- Turning head of a drone's outrunner motor: it links magnet ring, shaft and propeller.
- Datum: the rotor axis and the top of the upper bearing.
- Bearing: only its inner ring, 15.8 mm outside, may be touched.
- Fixed parts below: a hub 30 mm across that rises to 1.5 mm with a 21 mm bore, and coils between radii 26.8 and 38.2 that rise to 4 mm.
- Magnet ring: steel, 92 mm outside and 88 inside, upper edge at 6.5 mm; bonded. The magnets on its inside reach in to radius 41 mm and up to 1.5 mm.
- Shaft: 12.04 mm press seat, with a 16 mm head whose underside lies at 12.5 mm.
- Propeller hub: sits at 12.5 mm, with four M4 screws on a 24 mm circle, 53° either side of the blades' line. On that line, 25 mm either side of the axis, two bolt heads 9.5 mm across hang under it, down to 9.75 mm.
- 3,900 rpm, 4.8 N m, 132 N upward. Air must pass over the coils.
- 600 a year, used outdoors.

Everything here must run true, so I turn the bell from 6061 and mill only the openings. A nose 15.5 mm across reaches down through the fixed hub's bore and rests on the bearing's inner ring alone.

The underside clears the fixed hub by 1 mm but would hit the coils, so a ring-shaped recess lifts it to 3 mm above them. That leaves a web of 2.5 mm. Outside the recess a spigot, 87.94 mm across and 4 mm deep, centres the magnet ring, and a rim sits on its edge.

Eight 16 mm vents lie right above the coils, with spokes of 6.6 mm between them. The torque puts only 4.8 / 0.0295 / 8 = 20 N on each.

The middle is a boss 32 mm across, deep enough for 10 mm of M4 thread. The shaft's head bears on its top, so thrust can't pull the bell off the press fit. Bell, shaft and magnets are balanced together with putty against the recess's rim.

The part in build123d (millimetres):

```python
"""Bell. With its shaft and magnet ring it is balanced to G6.3, by epoxy putty against the rim of the recess.
The rotor axis is the z axis; the top of the upper bearing lies at z = 43.5."""

import math
from build123d import *

DECK_Z = 19
SHAFT_D = 12
BEARING_W = 6
BASE_FLANGE_T = 6
BASE_LIP = 1.5
STATOR_H = 20
STATOR_Z = DECK_Z + BASE_FLANGE_T
UPPER_BEARING_Z = STATOR_Z + STATOR_H - BASE_LIP - BEARING_W
MOTOR_D = 92
YOKE_BORE = 88
BELL_Z = 50
BELL_TOP = 53
BELL_UNDER = 46
BELL_WEB = 50.5
BELL_BOSS_D, BELL_BOSS_TOP, BELL_NOSE_D, BELL_RIM_BORE = 32, 56, 15.5, 84
BELL_VENTS, VENT_R, VENT_D = 8, 29.5, 16
HUB_PCD = 24
HUB_SCREW_ANGLE = 53


def polar(radius, angle):
    return radius * math.cos(math.radians(angle)), radius * math.sin(math.radians(angle))


def profile(points, plane=Plane.XZ):
    with BuildSketch(plane) as sketch:
        Polygon(*points, align=None)
    return sketch.sketch


HUB_HOLES = [polar(HUB_PCD / 2, a) for a in (HUB_SCREW_ANGLE, 180 - HUB_SCREW_ANGLE, 180 + HUB_SCREW_ANGLE, -HUB_SCREW_ANGLE)]
BELL_NOSE = UPPER_BEARING_Z + BEARING_W
BELL_LOWER = [(BELL_NOSE_D / 2, BELL_NOSE), (BELL_NOSE_D / 2, BELL_UNDER), (YOKE_BORE / 2 - 0.5, BELL_UNDER), ((YOKE_BORE - 0.06) / 2, BELL_UNDER + 0.5), ((YOKE_BORE - 0.06) / 2, BELL_Z), (MOTOR_D / 2, BELL_Z)]
BELL_UPPER = [(BELL_BOSS_D / 2, BELL_BOSS_TOP), (BELL_BOSS_D / 2, BELL_TOP), (MOTOR_D / 2 - 1.5, BELL_TOP), (MOTOR_D / 2, BELL_TOP - 1.5)]

with BuildPart() as bell:
    revolve(profile([(SHAFT_D / 2, BELL_NOSE), *BELL_LOWER, *BELL_UPPER[::-1], (SHAFT_D / 2 + 0.5, BELL_BOSS_TOP), (SHAFT_D / 2, BELL_BOSS_TOP - 0.5)]), Axis.Z)
    with BuildSketch(Plane.XY.offset(BELL_UNDER)):
        Circle(BELL_RIM_BORE / 2)
        Circle(BELL_BOSS_D / 2, mode=Mode.SUBTRACT)
    extrude(amount=BELL_WEB - BELL_UNDER, mode=Mode.SUBTRACT)
    with BuildSketch(Plane.XY.offset(BELL_UNDER)):
        with PolarLocations(VENT_R, BELL_VENTS):
            Circle(VENT_D / 2)
        with Locations(*HUB_HOLES):
            Circle(4 / 2)
    extrude(amount=BELL_BOSS_TOP - BELL_UNDER, mode=Mode.SUBTRACT)

result = bell.part
```
